- Front friction face of a thumb joint that the wearer turns by hand and that must stay where it is put.
- Shaft: fixed, 6.94 mm across, with two flats 5.2 mm apart.
- On one side turns a bronze flange, 13 mm across.
- On the other a disc spring, bore 7.2 mm, presses with 710 N close to its bore; a locknut lies beyond it.
- The friction, about 0.5 N m, must not reach the locknut.
- As the faces wear, the part must follow along the shaft by up to 1 mm.
- 120 a year, in humid air.

If this face turned with the thumb, it would drag the spring and work the locknut loose. So its bore copies the shaft: 7.1 mm round, with flats 5.3 mm apart. The 0.05 mm a side lets it slide back toward the flange as the joint wears, but it cannot turn.

The outside is 13 mm, to cover the bronze flange. The spring presses near the bore, while friction is wanted over the whole face, so the washer is 1.5 mm thick to carry the force outward. That thickness also gives the flats enough length for 0.5 N m: the corners, 4.6 mm apart, see about 110 N each.

Hard 301 strip wears slowly against bronze and does not rust. The D-shaped flats cost nothing extra on a laser, whereas a turned washer would need broaching.

The part in CadQuery (millimetres):

```python
"""Keyed washer. The front friction face of the thumb's joint; it keeps the turning flange from turning the locknut."""

import cadquery as cq

SHAFT_D = 7
SHAFT_FLATS = 5.2
SWING_BUSH = (9, 6, 13, 1)
KEYED_T = 1.5

bore = (
    cq.Workplane("XY")
    .circle(SHAFT_D / 2 + 0.05)
    .extrude(KEYED_T)
    .intersect(cq.Workplane("XY").rect(2 * SHAFT_D, SHAFT_FLATS + 0.1).extrude(KEYED_T))
)
washer = cq.Workplane("XY").circle(SWING_BUSH[2] / 2).extrude(KEYED_T).cut(bore)

result = washer
```
